Our robot pedestal stands on four posts. Each post is a 200 mm square steel tube with an 8 mm wall, in the middle of a 420 mm square foot plate, 20 mm thick. Anchor bolts go through the plate 160 mm from the post's centre lines. When the robot stops hard, a post can pull upward with roughly 25 kN, and the plate tries to bend between post and anchors.

I want the corner between post and plate stiffened on the two outer faces of every post. That is eight pieces a pedestal, 3,200 a year. The plate projects 110 mm beyond the post's face. The pedestal is welded and painted, and a wrench must still reach the anchors.

Half of the 25 kN on the two outer anchors, 60 mm beyond the post's face, bends the plate with 0.75 kN m. The plate alone would carry that at about 27 MPa, so this piece is there for stiffness.

It is a flat triangle with blunt ends, laser-cut from S235 of 20 mm, the same thickness as the foot plate. The foot is 100 mm long, which leaves 10 mm of plate in front for the weld. The height of 220 mm spreads the push over a long strip of the post's 8 mm wall. The toe is 20 mm high and the top 25 mm wide. Thin points there would melt in the weld.

Set in the middle of the post's face, it stays 150 mm from the anchors' centres, so a wrench has room. The inner corner is square, so the weld between post and plate has to stop at each side of it.

CAD program (build123d, mm):

```python
"""Gusset, drawn lying flat: x runs out from the post's face, y up from the foot plate, z through the thickness."""

import math
from build123d import *

FOOT_T = 20
GUSSET = (100, 220)


def tangents(circles):
    """An outline is a list of circles (x, y, radius) that a belt runs round, anticlockwise. This gives, for each circle, where the belt arrives and where it leaves."""
    spans = []
    for (x0, y0, r0), (x1, y1, r1) in zip(circles, [*circles[1:], circles[0]]):
        out = math.atan2(y1 - y0, x1 - x0) - math.acos((r0 - r1) / math.hypot(x1 - x0, y1 - y0))
        normal = Vector(math.cos(out), math.sin(out))
        spans.append((Vector(x0, y0) + normal * r0, Vector(x1, y1) + normal * r1))
    return [(spans[k - 1][1], spans[k][0]) for k in range(len(circles))]


def sketch(circles, plane=Plane.XY):
    touches, edges = tangents(circles), []
    for k, (arrive, leave) in enumerate(touches):
        edges.append(Edge.make_line(touches[k - 1][1], arrive))
        if circles[k][2]:
            edges.append(Edge.make_tangent_arc(arrive, arrive - touches[k - 1][1], leave))
    return plane * Face(Wire(edges))


def corners(points):
    """The outline of a polygon whose corners are (x, y) or (x, y, fillet)."""
    spots = [Vector(p[0], p[1]) for p in points]
    if sum(a.cross(b).Z for a, b in zip(spots, [*spots[1:], spots[0]])) < 0:
        return corners(points[::-1])
    circles = []
    for k, spot in enumerate(spots):
        r = points[k][2] if len(points[k]) > 2 else 0
        back, on = (spots[k - 1] - spot).normalized(), (spots[(k + 1) % len(spots)] - spot).normalized()
        middle = spot + (back + on) * (r / abs(on.cross(back).Z)) if r else spot
        circles.append((middle.X, middle.Y, math.copysign(r, on.cross(back).Z)))
    return circles


circles = corners([(0, 0), (GUSSET[0], 0), (GUSSET[0], 20), (25, GUSSET[1]), (0, GUSSET[1])])
thickness = FOOT_T
holes = ()
windows = ()
plane = Plane.XY

with BuildPart() as part:
    with BuildSketch(plane):
        add(sketch(circles))
        for window in windows:
            add(sketch(window), mode=Mode.SUBTRACT)
        for x, y, d in holes:
            with Locations((x, y)):
                Circle(d / 2, mode=Mode.SUBTRACT)
    extrude(amount=thickness)

result = part.part
```
